Over a sweeper's spinning roller brush goes a cover that also joins the two side plates of its lifting head. Positions are from the roller's axis: x forward, z up, in mm.

- Roller 150 across.
- Steel side plates, inner faces 348 apart.
- An actuator pulls up at x −2, in the middle of the width, with up to 300 N when stalled; its lugs need a flat from x −22 to 34.
- In front, a rubber fringe hangs from four M4 screws at x 96, z 7, y ±46 and ±138.
- Behind, a dirt container's back plate stands at x −65 at height 93. A rubber wiper under the cover's edge, held by four M4 screws at the same y, closes the last 14.
- Thrown grit; 50 a year.

A folded sheet can follow the roller closely and still be stiff across 348 mm. I use 2 mm S235, laser cut, bent three times, welded between the side plates and powder coated.

From the front it rises upright for the fringe, slopes back at 45°, runs flat over the roller and ends in a lip. The gap to the bristles is 8 mm over the top and 8.6 on the slope. The flat is 59 mm long, just enough for the actuator's lugs.

The lip turns up by 17°. That leaves room under it for wiper, clamp strip and screw heads, which stay 14 mm from the bristles.

Across the width the folded section is about 95 mm deep. A pull of 300 N in the middle bends it with about 6 MPa. Two millimetres are too thin for a good M4 thread, so eight 5.4 mm holes take clinch nuts.

The model, in FreeCAD:

```python
"""Hood. The origin is on the floor under the middle of the sweeper; the roller's axis lies at x 12, z 75."""

import math

import FreeCAD as App
import Part
from FreeCAD import Vector

THIN = 2
HEAD_Y = 174
HOOD = [(108, 72), (108, 100), (48, 160), (-13, 160), (-39, 168)]
REAR_SKIRT_Z = 82
FRINGE_T = 0.5
STRIP_W = 16
LONG_STRIP_HOLES = (-138, -46, 46, 138)
CLINCH_HOLE = {4: 5.4, 5: 6.4}


def out(face, by):
    """The face, given as a point and its normal, moved outward."""
    point, normal = face
    return point + normal * by, normal


def at(face, ys):
    point, normal = face
    return [(point + Vector(0, y, 0), normal) for y in ys]


def slope_face(foot, tip, up):
    """The plane through two points of the side view, so far from the first toward the second."""
    start = Vector(foot[0], 0, foot[1])
    along = (Vector(tip[0], 0, tip[1]) - start).normalize()
    return start + along * up, Vector(0, 1, 0).cross(along)


REAR_SKIRT = (Vector(HOOD[0][0], 0, REAR_SKIRT_Z), Vector(1, 0, 0))
WIPER = out(slope_face(HOOD[-1], HOOD[-2], STRIP_W / 2 + 2), THIN)
REAR_SKIRT_SCREWS = at(out(REAR_SKIRT, FRINGE_T + THIN), LONG_STRIP_HOLES)
WIPER_SCREWS = at(out(WIPER, THIN + THIN), LONG_STRIP_HOLES)


def outline(corners):
    """A closed outline through corners (point, fillet)."""
    ends, arcs = [], []
    for k, (p, radius) in enumerate(corners):
        if not radius:
            ends.append((p, p))
            arcs.append(None)
            continue
        a = (corners[k - 1][0] - p).normalize()
        b = (corners[(k + 1) % len(corners)][0] - p).normalize()
        half = a.getAngle(b) / 2
        reach = radius / math.tan(half)
        start, end = p + a * reach, p + b * reach
        middle = p + (a + b).normalize() * (radius / math.sin(half) - radius)
        ends.append((start, end))
        arcs.append(Part.Arc(start, middle, end).toShape())
    edges = []
    for k, arc in enumerate(arcs):
        if arc:
            edges.append(arc)
        edges.append(Part.LineSegment(ends[k][1], ends[(k + 1) % len(ends)][0]).toShape())
    return Part.Face(Part.Wire(edges))


def bent(line, t):
    """The section of a sheet t thick that lies to the left of the line, bent with an inside radius of t."""
    points = [Vector(x, 0, z) for x, z in line]
    normals = [(b - a).cross(Vector(0, 1, 0)).normalize() for a, b in zip(points, points[1:])]
    near, far = [], []
    for p, a, b in zip(points, [normals[0], *normals], [*normals, normals[-1]]):
        q, turn = p + (a + b) * (t / (1 + a.dot(b))), round(b.cross(a).y, 6)
        near.append((p, 2 * t if turn > 0 else t if turn else 0))
        far.append((q, t if turn > 0 else 2 * t if turn else 0))
    return outline(near + far[::-1])


def drilled(shape, places, d, depth):
    return shape.cut([Part.makeCylinder(d / 2, depth, point, normal * -1) for point, normal in places])


section = bent(HOOD, THIN).translated(Vector(0, -HEAD_Y, 0))
part = section.extrude(Vector(0, 2 * HEAD_Y, 0))
part = drilled(part, REAR_SKIRT_SCREWS + WIPER_SCREWS, CLINCH_HOLE[4], 8)

result = part
Part.show(result)
```
